Three lamps in a toy robot's chest must light a clear blue lens evenly, with a decorative pattern and no view of the circuit board, and this part sits between them; it carries no outside load. Measured from the robot's middle and the floor, the lens spans x = ±27.7 and z = 81.4 to 121.8, and the back of its flange follows the torso's curved skin 3.15 mm inside it, at y = -29.8 in the middle; the board's front face is at y = -14, on two posts 4.8 across at x = ±26, z = 94, and the lamps stand 4.8 high at (±6, 110) and (0, 100.5) and shine over 120 degrees. A fixed post runs back from the torso's front wall under the lens, 5.1 wide and up to z = 81.0 where it passes this part, and 100,000 pieces are needed a year.

A plate close behind the lens leaves the lamps the most room to spread: 9 to 10 mm from their tips. At 60 degrees to each side that lights about 16 mm round each lamp, but only 13 toward the sides, where the plate curves back. By themselves the three lamps don't light the lens evenly: the beams end near x = ±19 and near z = 85 and 120, so its outer 8 mm at each side, its lowest 3 mm and its top 2 mm stay dim. So the board's designer is asked for three more lamps, at (±21, 109) and (0, 89), and for flat surface-mounted ones in all six places, 0.8 high and also of 120 degrees. These stand 4 mm further from the plate, which brings all of the lens within 60 degrees of a lamp's axis: the worst spots, near (±18, 91), lie 18 mm to the side of a lamp and 12 in front of it, at 56 degrees. The board doesn't have these lamps yet, and until it does, the lens isn't lit evenly. The plate is 1.2 mm thick and follows the torso's curve, so it lies flat on the lens's flange.

It needs no screws of its own. Two tubes reach back over the board's posts to y = -13.85, with 0.1 of clearance. They end 0.15 behind the posts, so the board pinches them when it is screwed down, and keeps the plate on the lens's flange. If tubes and posts ended level, the board would clamp nothing and the plate could rattle. Apart from those bores the plate is unpierced, so nobody sees a bare lamp.

The pattern is rows of raised rings, 3 mm across, 0.4 high and 3.7 apart, which catch the light at their edges. Their walls are drafted along the mould's opening. A shallow notch, 5.6 wide, clears the post below. Translucent polystyrene is brittle but cheap, scatters light well and fills fine detail, and there is no outside load here.

CAD program (FreeCAD, mm):

```python
"""Diffuser. Lies on the lens's flange. The chest lamps shine through it, and light its rows of raised rings."""

import math
import FreeCAD as App
import Part
from FreeCAD import Vector

WALL = 1.9
DRAFT, SHUT_DRAFT = math.tan(math.radians(0.7)), math.tan(math.radians(3.3))  # of walls; of edges where the halves of a mould shut on each other
FLANGE, FLANGE_T = 1.4, 1.2  # behind a window: width, thickness
PLATE_FACE, PLATE_T, PATTERN_H = WALL + 0.05 + FLANGE_T, 1.2, 0.4  # the plates that spread the light: depth under the skin, thickness, height of their pattern
POST_R = 2.4
SLEEVE_R = 3.6
UPRIGHT = App.Placement(Vector(0, 0, 0), App.Rotation(Vector(1, 1, 1), -120))  # rows: z, x from and to, y from and to, fullness
TORSO_TOP = 136.7
TORSO = dict(rows=[(56, -33, 33, -32, 23, 3.1), (90, -37, 37, -32.5, 25, 3.3), (104, -38, 38, -33, 26, 3.3), (118, -37, 37, -30.5, 26, 3.2),
                   (126, -35.5, 35.5, -27, 24.5, 2.9), (133, -32, 32, -22, 21, 2.7), (TORSO_TOP, -26, 26, -16.5, 16.5, 2.5)], dome=22)
LENS = [(0, 121.8), (11, 121), (21.5, 118.5), (26.3, 114), (27.7, 108), (25.8, 102.5), (19.3, 93), (10.5, 84.7), (0, 81.4)]
CHEST_RING, CHEST_PITCH = (1.5, 0.8), 3.7  # radii and spacing of the rings behind the lens
MAIN_BOARD_Y, MAIN_SCREWS = -14, [(26, 94), (-26, 94)]
TUBE_PROUD = 0.15  # the tubes end so far behind the board's posts, so that the board pinches them
HIP_Z = 77.6
JOURNAL_R = 2.3
ROCKER_POST = HIP_Z - 5, HIP_Z + 3.2  # heights of the fixed post at its thin rear end, from and to


def clamped_spline(points, start, end):
    """A cubic spline through points at the parameters 0, 1, 2..., with exactly these derivatives at its ends."""
    last = len(points) - 1
    poles = [points[0], points[0] + start * (1 / 3), *points[1:-1], points[-1] - end * (1 / 3), points[-1]]
    for _ in range(40):  # each round brings the poles several times closer to their solution
        for i in range(1, last):
            before, after = 1 / 4 if i == 1 else 1 / 6, 1 / 4 if i == last - 1 else 1 / 6
            poles[i + 1] = (points[i] - poles[i] * before - poles[i + 2] * after) * (1 / (1 - before - after))
    spline = Part.BSplineCurve()
    spline.buildFromPolesMultsKnots(poles, [4] + [1] * (last - 1) + [4], [float(k) for k in range(last + 1)], False, 3)
    return spline.toShape()


def section(x, y0, y1, z0, fullness, mid):
    """The outline across X at x, of the half below mid: y0 to y1 wide at height mid, down to z0. fullness: 2 is an ellipse. It leans in by its draft."""
    y, half, high = (y0 + y1) / 2, (y1 - y0) / 2, z0 - mid
    lean, power, fine = 0.026 * abs(high), 2 / fullness, []
    for k in range(201):
        c, s = math.cos(k * math.pi / 200), math.sin(k * math.pi / 200) * (0 < k < 200)
        fine.append(Vector(x, y + (half - lean * s ** power) * math.copysign(abs(c) ** power, c), mid + high * s ** power))
    run = [0]
    for a, b in zip(fine, fine[1:]):
        run.append(run[-1] + (b - a).Length)
    points, i = [fine[0]], 0
    for k in range(1, 16):
        s = run[-1] * k / 16
        while run[i + 1] <= s:
            i += 1
        points.append(fine[i] + (fine[i + 1] - fine[i]) * ((s - run[i]) / (run[i + 1] - run[i])))
    points.append(fine[-1])
    start, end = (Vector(0, -lean, way * high).normalize() * (run[-1] / 16) for way in (1, -1))
    return Part.Wire([clamped_spline(points, start, end), Part.makeLine(Vector(x, y0, mid), Vector(x, y1, mid))])


def rounded(row, depth):
    """Rows that close the start over depth with a dome."""
    x, y0, y1, z0, z1, fullness = row
    y, out = (y0 + y1) / 2, []
    for f in (0.15, 0.3, 0.4, 0.5, 0.6, 0.7, 0.8, 0.87, 0.93, 0.97, 0.99, 1):
        out.append((x + depth * (1 - math.sqrt(1 - f * f)), y + (y0 - y) * f, y + (y1 - y) * f, z0 * f, z1 * f, fullness))
    return out


def even(rows, count):
    """Rows at even steps, on curves that pass through the given ones and never overshoot them."""
    steps = [math.hypot(b[0] - a[0], max(abs(v - u) for u, v in zip(a[1:5], b[1:5]))) for a, b in zip(rows, rows[1:])]
    rates = [[(v - u) / h for u, v in zip(a, b)] for a, b, h in zip(rows, rows[1:], steps)]
    slopes = [rates[0], *([2 * p * q / (p + q) if p * q > 0 else 0 for p, q in zip(a, b)] for a, b in zip(rates, rates[1:])), rates[-1]]
    out = []
    for i in range(count):
        s, k = i * sum(steps) / (count - 1), 0
        while k < len(steps) - 1 and s > steps[k]:
            s, k = s - steps[k], k + 1
        t, h = s / steps[k], steps[k]
        out.append([(1 + 2 * t) * (1 - t) ** 2 * a + t * (1 - t) ** 2 * h * p + t * t * (3 - 2 * t) * b + t * t * (t - 1) * h * q
                    for a, b, p, q in zip(rows[k], rows[k + 1], slopes[k], slopes[k + 1])])
    return out


def both_sides(points):
    """The right half of an outline, and its mirror image."""
    return [*points, *((-x, y) for x, y in points[::-1] if x)]


def closed_spline(points):
    spline = Part.BSplineCurve()
    spline.interpolate(Points=points, PeriodicFlag=True)
    return spline.toShape()


def curve(points, grow=0):
    """A smooth closed outline through points (x, z) that run counterclockwise, grown on all sides."""
    line, spots = closed_spline([Vector(x, 0, z) for x, z in points]), []
    for k in range(32):
        u = line.getParameterByLength(line.Length * k / 32)
        spots.append(line.valueAt(u) + line.tangentAt(u).cross(Vector(0, -1, 0)) * grow)
    return Part.Face(Part.Wire([closed_spline(spots)]))


def slot(a, b, width):
    a, b = Vector(a[0], 0, a[1]), Vector(b[0], 0, b[1])
    way = (b - a).normalize() * (width / 2)
    across = Vector(-way.z, 0, way.x)
    return Part.Face(Part.Wire([Part.makeLine(a - across, b - across), Part.Arc(b - across, b + way, b + across).toShape(),
                                Part.makeLine(b + across, a + across), Part.Arc(a + across, a - way, a - across).toShape()]))


def along_y(face, y0, y1):
    """An outline in (x, z), drawn out from y0 to y1."""
    return face.translated(Vector(0, y0, 0)).extrude(Vector(0, y1 - y0, 0))


def pin(x, z, radius, y0, y1, draft=DRAFT):
    """A round boss or hole along y: radius at y0, growing by its draft toward y1."""
    length = abs(y1 - y0)
    return Part.makeCone(radius, radius + draft * length, length, Vector(x, y0, z), Vector(0, y1 - y0, 0))


def raised_rings(skin, places, outer, inner):
    """Small rings about places (x, z) on the front of a curved skin; their walls are drafted along y, as the mould opens."""
    rings, reach = [], 3
    front = min(skin.Faces, key=lambda face: face.CenterOfMass.y)
    for x, z in places:
        inside = skin.common(Part.makeLine(Vector(x, -60, z), Vector(x, -5, z)))
        point = Vector(x, min(v.Y for v in inside.Vertexes), z)
        normal = front.normalAt(*front.Surface.parameter(point))
        if normal.y > 0:
            normal = normal * -1
        wall, hole = (pin(x, z, radius - reach * SHUT_DRAFT, point.y - way * reach, point.y + way * reach, SHUT_DRAFT).common(
                          Part.makeCylinder(5, high - low, point + normal * low, normal))
                      for radius, way, low, high in ((outer, 1, -0.5, PATTERN_H), (inner, -1, 0.05, 1)))
        rings.append(wall.cut(hole))
    return rings


def torso_skin(wall, count=20):
    """The front half of the torso, a little past the parting at y = 0. wall: so far inside the skin."""
    rows, wires = even(rounded(TORSO["rows"][0], TORSO["dome"]) + TORSO["rows"][1:], count), []
    for k, row in enumerate(rows):
        a, b = rows[max(k - 1, 0)], rows[min(k + 1, count - 1)]
        leans = [math.atan2((b[i] - a[i]) * (-1) ** i, b[0] - a[0]) for i in range(1, 5)]
        along = wall * math.sin(sum(leans) / 4)
        y0, y1, z0, z1 = [row[i] - (-1) ** i * (wall - along * math.sin(t)) / math.cos(t) for i, t in enumerate(leans, 1)]
        wires.append(section(row[0] + along, y0, y1, z0, row[5], 0.3 + 0.05 * wall))
    skin = Part.makeLoft(wires, True, False, False, 8)
    skin.Placement = UPRIGHT
    return skin


def rocker_post_way():
    """The notch that lets the plate pass over the fixed post under the lens."""
    return Part.makeBox(2 * JOURNAL_R + 1, 25, ROCKER_POST[1] + 0.4 - ROCKER_POST[0], Vector(-JOURNAL_R - 0.5, -40, ROCKER_POST[0]))


field, tube_end = curve(both_sides(LENS[::-1]), -3.2), MAIN_BOARD_Y + TUBE_PROUD
grid = [(k * CHEST_PITCH, 87.2 + row * CHEST_PITCH) for row in range(9) for k in range(-7, 8)]
places = [(x, z) for x, z in grid if field.distToShape(Part.Vertex(x, 0, z))[0] < 1e-6]

face_skin, back_skin = torso_skin(PLATE_FACE), torso_skin(PLATE_FACE + PLATE_T)
plate = along_y(curve(both_sides(LENS[::-1]), FLANGE - 0.8), -40, tube_end)
plate = plate.fuse(along_y(slot(*MAIN_SCREWS, 2 * SLEEVE_R + 0.8), -40, tube_end)).removeSplitter()
diffuser = face_skin.common(plate)
for x, z in MAIN_SCREWS:
    back_skin = back_skin.cut(pin(x, z, SLEEVE_R, tube_end, MAIN_BOARD_Y - 20))
diffuser = diffuser.cut(back_skin)
diffuser = diffuser.cut(rocker_post_way())
for x, z in MAIN_SCREWS:
    diffuser = diffuser.cut(pin(x, z, POST_R + 0.1, tube_end + 0.1, MAIN_BOARD_Y - 20))
diffuser = diffuser.multiFuse(raised_rings(face_skin, places, *CHEST_RING)).removeSplitter()

result = diffuser
Part.show(result)
```
